- Plain bearing for the 2 mm hardened pins in a servo's gear train. Each servo has six: 18,000 a year.
- Two sit in an aluminium cover, in blind seats Ø3.00 x 1.7 deep, and hold the pins' free ends. Their lower face is also the thrust face for a gear and must stand clear of the cover. The pins enter 1.3 and 1.5 mm, blind, as the cover is lowered.
- Four sit in pairs in two steel gears, one from each end, in Ø3.00 bores 3.8 and 4.9 mm long, flush with the ends.
- Load at stall: 150 N at rest in the cover, 130 N in a gear. A quarter of that lasts.
- Speed: up to about 1,100 rpm, greased.
- Play on the pin: about 0.02 mm, as it adds to the servo's play.

One bush serves all six places, which makes it a bar-turned part in quantity. Free-cutting brass runs well on a hardened pin with grease, and seat, thrust face and bore come from a single holding.

At 1.8 mm long, two fit the shorter gear with 0.2 mm between them, and in the cover one stands 0.1 mm proud as the thrust face. The outside is 3.03 mm, a 0.03 mm press. That closes the bore, so each is reamed to 2.02 mm again in place. In a gear the reamer goes right through. In the cover the seat's floor stops it 1.8 mm in, so there it must be a flat-ended one with a lead of 0.3 mm at most, which cuts full size for the 1.5 mm that a pin enters.

In a gear, 130 N over 2 x 1.65 mm is 39 MPa at stall and about 10 MPa in lasting use. A 0.3 mm chamfer leads the outside into its seat. At the other end a 0.15 mm countersink catches the pin when the cover goes on blind.

The part in CadQuery (millimetres):

```python
"""Pin bush."""

import cadquery as cq

SEAM_BEVEL = 0.15
LEAD_IN = 0.3
BUSH_D = 3.03
BUSH_LENGTH = 1.8
BUSH_BORE = 2.02  # as it runs: each is reamed again after all pressing, a pinion's two in line

result = (
    cq.Workplane("XY")
    .circle(BUSH_D / 2)
    .extrude(BUSH_LENGTH)
    .faces(">Z")
    .edges()
    .chamfer(LEAD_IN)
    .faces("<Z")
    .workplane()
    .cskHole(BUSH_BORE, BUSH_BORE + 2 * SEAM_BEVEL, 90)
)
```
